- Seals a long cast cover to the open side of a robot's lower arm, against dust and water jets (IP65).
- Both rims follow one outline: an arc through (0, 0), (242.5, 26) and (485, 0), with 79 mm to each side and round ends. They are about 6 mm wide.
- Six M4 screws at (−64.5, −14), (132, −45.7), (308, −42), (549.5, −14), (330, 88.8) and (120, 85.8), in Ø16 bosses that join the rim.
- At each screw a steel ring, Ø8 × 1, sets the gap between the rims at 1 mm.
- The cover comes off for service. Same part on both sides of the arm; 600 a year.

Cast rims, faced but long, need a soft seal that forgives small errors, so this is foam rubber cut from flat sheet. At 1.5 mm thick it is squeezed by a third when the cover meets the steel rings, however hard the screws are pulled.

The frame follows the rims: 0.2 mm inside their outer edge, so that no foam shows or catches, and 5.8 mm wide. At each screw it swells into a Ø16 eye that covers the boss. Otherwise water that creeps along a screw could get in beside it.

The holes in the eyes are Ø7.8, slightly smaller than the rings. They grip them, so the rings stay put while the cover is offered up. Having no front or back, one shape serves both sides.

The model, in CadQuery:

```python
"""Cheek gasket."""

import math
import cadquery as cq

ARM_LENGTH = 485
CHEEK_R = 79
CHEEK_BOW = 26
CHEEK_WALL = 6
FOAM = 1.5


def polar(radius, angle):
    return radius * math.cos(math.radians(angle)), radius * math.sin(math.radians(angle))


BOW_R = ((ARM_LENGTH / 2) ** 2 + CHEEK_BOW ** 2) / (2 * CHEEK_BOW)
BOW_ANGLE = math.degrees(math.asin(ARM_LENGTH / 2 / BOW_R))


def cheek_outline(inset=0):
    """The bowed outline of a cheek, from J2 to J3."""
    r = CHEEK_R - inset
    along, across = polar(r, BOW_ANGLE)
    return (
        cq.Workplane("XY")
        .moveTo(-across, along)
        .threePointArc((ARM_LENGTH / 2, CHEEK_BOW + r), (ARM_LENGTH + across, along))
        .threePointArc((ARM_LENGTH + along, -across), (ARM_LENGTH - across, -along))
        .threePointArc((ARM_LENGTH / 2, CHEEK_BOW - r), (across, -along))
        .threePointArc((-along, -across), (-across, along))
        .close()
    )


def on_bow(x, out):
    """The point that lies a distance behind the cheek's centre line, at x along the arm."""
    return x, CHEEK_BOW - BOW_R + math.sqrt((BOW_R + out) ** 2 - (x - ARM_LENGTH / 2) ** 2)


COVER_SCREW_R, COVER_BOSS_R = 66, 7
END_X, END_Z = polar(COVER_SCREW_R, BOW_ANGLE)
CHEEK_SPOTS = [(-END_X, -END_Z), on_bow(132, -COVER_SCREW_R), on_bow(308, -COVER_SCREW_R), (ARM_LENGTH + END_X, -END_Z),
               on_bow(330, COVER_SCREW_R), on_bow(120, COVER_SCREW_R)]


def shim_eye(screw):
    """The hole in a gasket that keeps a screw's shim."""
    return 2 * screw - 0.2


screw = 4
boss = 2 * COVER_BOSS_R + 2

bosses = cq.Workplane("XY").pushPoints(CHEEK_SPOTS).circle(boss / 2).extrude(FOAM)
opening = cheek_outline(CHEEK_WALL).extrude(FOAM).cut(bosses)

result = (
    cheek_outline(0.2)
    .extrude(FOAM)
    .cut(opening)
    .faces(">Z")
    .workplane(origin=(0, 0, 0))
    .pushPoints(CHEEK_SPOTS)
    .hole(shim_eye(screw))
)
```
